Design the connector plate for the foot of a welding robot. It closes an opening of about 81 × 173 mm in a cast face at 45°, which runs from x = −39, up the slope, to x = 41. The opening's walls are vertical, so below the face its upper wall comes in by about 1 mm for each mm of depth; the flat round it measures about 135 × 225. From the opening's centre, M5 threads lie at x = ±53, y = −99, 0 and 99. A soft seal, squeezed to 2 mm, lies underneath.

The plate carries two round sockets, held by nuts from behind. Their bodies are 57.2 and 44.5 mm across, their flanges 66 and 56, their nuts 62 and 50 across flats and 4 mm thick. It also takes an M20 and an M16 cable gland, with nuts 25 and 21 mm across flats and 4 mm thick, and an M4 earth terminal. All nuts must pass into the opening. Heavy cables hang from the plugs, and dust and spatter settle here. Build rate: 400 a year.

Two large sockets and two glands have to share an opening only 81 mm wide, so the sockets go along the long centre line, 96 mm apart. Their flanges then leave 35 mm between them, and the glands sit side by side in that space, at x = −20 and 23. The larger nut reaches 84 mm from the centre, inside the opening's 86. The opening's upper wall sets where two of the holes lie: at the nuts' depth, 2 mm below the face, it stands at x = −37.5. With its hole at x = −23, opposite the M16 gland's, the M20 gland's nut would reach x = −37.4, and a casting varies by more than that 0.1 mm. With its hole on the centre line, the large socket's nut would reach x = −35.8, only 1.7 mm from the same wall, and a sand casting of this size can be out by as much. So the M20 hole lies at x = −20, and the large socket's hole at x = 2. That leaves both nuts at least 3 mm to the opening's upper and lower walls, and over 2 mm between them. The earth hole fits beside the M16 gland, and no two holes come closer than about 12 mm.

The plate is flat DC01 sheet, laser-cut, since every feature is a through hole and needs no tool. It is 3 mm thick. The screws are 99 to 106 mm apart along the seal, and 3 mm is 3.4 times as stiff as 2 mm against bowing between them and against the pull of the cables.

The outline of 124 × 216 mm with 6 mm corners covers the opening by at least 20 mm all round. Powder coat protects it, with a bright spot left under the earth terminal.

CAD program (OpenSCAD, mm):

```openscad
// Inlet plate.

$fn = 96;

eps = 0.01;

clearance_m4 = 4.5;
clearance_m5 = 5.5;
sheet = 2;
inlet_plate = [124, 216];
inlet_corner = 6;
inlet_span = 96;
inlet_shift = 2;  // the large socket lies so far down the slope, to keep its nut off the opening's upper wall

inlet_spots = [for (i = [-1, 1], j = [-1, 0, 1]) [i * (inlet_plate[0] / 2 - 9), j * (inlet_plate[1] / 2 - 9)]];
inlet_holes = [[-20, 0, 20], [23, 0, 16]];  // glands of the feeder's supply cable, its nut clear of the upper wall, and of the sensing lead
plate_earth = [33, 21];

inlet_socket_d = 57.2;
encoder_socket_d = 44.5;

module oblong(size, r) {
    offset(r) square([size[0] - 2 * r, size[1] - 2 * r], center = true);
}

// A flat blank on z = 0; holes are [x, y, d].
module plate(size, r, thickness, holes) {
    linear_extrude(thickness)
        difference() {
            oblong(size, r);
            for (h = holes)
                translate([h[0], h[1]]) circle(d = h[2]);
        }
}

module inlet_plate() {
    sockets = [
        [inlet_shift, -inlet_span / 2, inlet_socket_d + 0.5],
        [0, inlet_span / 2, encoder_socket_d + 0.5]
    ];
    glands = [for (h = inlet_holes) [h[0], h[1], h[2] + 0.4]];
    screws = [for (p = inlet_spots) [p[0], p[1], clearance_m5]];
    earth = [[plate_earth[0], plate_earth[1], clearance_m4]];

    plate(inlet_plate, inlet_corner, sheet + 1, concat(screws, sockets, glands, earth));
}

inlet_plate();
```
